This part takes the stroke from a connecting rod and passes it to a slide that turns freely around it. It does not turn itself.

Distances run down from the wrist pin's axis. The rod's end is 5 mm thick with a 4 mm radius about the pin, and swings 1.5° each way. The pin is 3 mm, 9.8 long, and must be held fast at both ends. The upper thrust bearing (4 x 9 x 4) starts at 6.5 mm. Below it come the slide's web, 7.5 mm thick, a second such bearing, and four disc springs of 4.2 mm bore, each 0.5 mm high when they give the 150 N we want. An M3 washer and nut, 2.9 mm together, close the stack. The slide's floor lies at 28 mm.

Loads: 130 N up, 110 N down, about 200 times a second, in oil. 300 a year.

Two lengths matter: the place of the pin, and the journal that sets the spring load. The stack is 4 + 7.5 + 4 + 2 = 17.5 mm, so the journal is 17.5 long and 3.99 across. The washer is drawn tight on its lower shoulder; the nut then cannot change the preload.

Below is a 3.5 mm M3 stud, ending 0.5 mm above the slide's floor. Its 2.3 mm relief is the thinnest section: the springs' 150 N gives 36 MPa there, and the tightening of the nut comes on top.

The fork is 10 mm across. A slot of 5.6 mm leaves the rod 0.3 each side, and its floor, 4.6 below the pin, clears the rod's end by 0.6. The cheeks are 2.2 mm thick, so the pin presses on them with 130/(2 × 2.2 × 3) = 10 MPa. Their holes are 2.99 mm, for a press fit.

It is turned from pre-hardened 42CrMo4, so nothing warps afterwards. The pin hole is reamed before the fork is opened, which keeps both eyes in line.

The model, in CadQuery:

```python
"""Coupling shaft. The solid stands on the end of its stud, at z = 0, and the wrist pin's axis lies 27.5 above."""

import cadquery as cq

PIN_TIGHT = 0.01  # of the wrist pin in the fork, whose eyes it stresses to half their yield
LEAD = 0.5  # lead-in chamfer
EDGE = 0.3  # chamfer on small pieces
CRANK_W = 5
SWIVEL_BORE = 4
SWIVEL_W = 4
CRANK_Z = 196.5
THROW = 0.8
ROD_CENTRES = 30
WRIST_Z = CRANK_Z + THROW - ROD_CENTRES  # top dead centre
WRIST_D = 3
FORK_D, FORK_ABOVE, FORK_BELOW, FORK_GAP, FORK_FLOOR = 10, 3.5, 6.5, CRANK_W + 0.6, 4.6
DISC_H = 0.5
DISC_COUNT = 4
STUD_L = 3.5
RING_WEB = 7.5
SWIVEL_TOP_Z = WRIST_Z - FORK_BELOW
RING_Z = SWIVEL_TOP_Z - SWIVEL_W - RING_WEB
SWIVEL_PLACES = [RING_Z - SWIVEL_W, RING_Z + RING_WEB]
DISC_Z = SWIVEL_PLACES[0] - DISC_COUNT * DISC_H
COUPLING_Z = DISC_Z - STUD_L
COUPLING_PIN = WRIST_Z - COUPLING_Z
COUPLING_L = COUPLING_PIN + FORK_ABOVE
COUPLING_RELIEF = (2.3, STUD_L - 1, STUD_L)
COUPLING_OUT = [(3, 0, 0.4), (3, STUD_L), (SWIVEL_BORE - 0.01, STUD_L, 0.1), (SWIVEL_BORE - 0.01, COUPLING_PIN - FORK_BELOW),
                (FORK_D, COUPLING_PIN - FORK_BELOW, LEAD), (FORK_D, COUPLING_L, LEAD)]


def chamfered(outline):
    """A turned outline as (diameter, height) points, with its chamfers worked in. Both ends meet a square face."""
    points = []
    for k, (d, z, *size) in enumerate(outline):
        if not size:
            points.append((d, z))
            continue
        c = size[0]
        for step in (-1, 1):
            if 0 <= k + step < len(outline):
                d1, z1 = outline[k + step][:2]
                points.append((d, z + step * c) if d1 == d else (d + (2 * c if d1 > d else -2 * c), z))
            else:
                points.append((d - 2 * c, z))
    return points


def turned(outline):
    """A solid piece turned about the z axis."""
    points = [(d / 2, z) for d, z in chamfered(outline)]
    return (
        cq.Workplane("XZ")
        .polyline([(0, points[0][1]), *points, (0, points[-1][1])])
        .close()
        .revolve(360, (0, 0, 0), (0, 1, 0))
    )


def groove(root, z0, z1):
    """The ring cut away by a groove or thread relief."""
    return cq.Workplane("XY", origin=(0, 0, z0)).circle(root / 2 + 3).circle(root / 2).extrude(z1 - z0)


slot = cq.Workplane("XY", origin=(0, 0, COUPLING_PIN - FORK_FLOOR)).box(
    FORK_GAP, 2 * FORK_D, FORK_D, centered=(True, True, False)
)
lead_in = (  # lead-in for the rod
    cq.Workplane("XZ", origin=(0, 0, COUPLING_L))
    .polyline([
        (-FORK_GAP / 2 - LEAD, 0),
        (-FORK_GAP / 2, -LEAD),
        (FORK_GAP / 2, -LEAD),
        (FORK_GAP / 2 + LEAD, 0),
    ])
    .close()
    .extrude(FORK_D, both=True)
)

pin_bore = WRIST_D - PIN_TIGHT
shaft = (
    turned(COUPLING_OUT)
    .cut(groove(*COUPLING_RELIEF))
    .cut(slot)
    .cut(lead_in)
    .copyWorkplane(cq.Workplane("YZ", origin=(FORK_D / 2, 0, COUPLING_PIN)))
    .pushPoints([(0, 0)])
    .cskHole(pin_bore, pin_bore + 2 * EDGE, 90)
)

result = shaft
```
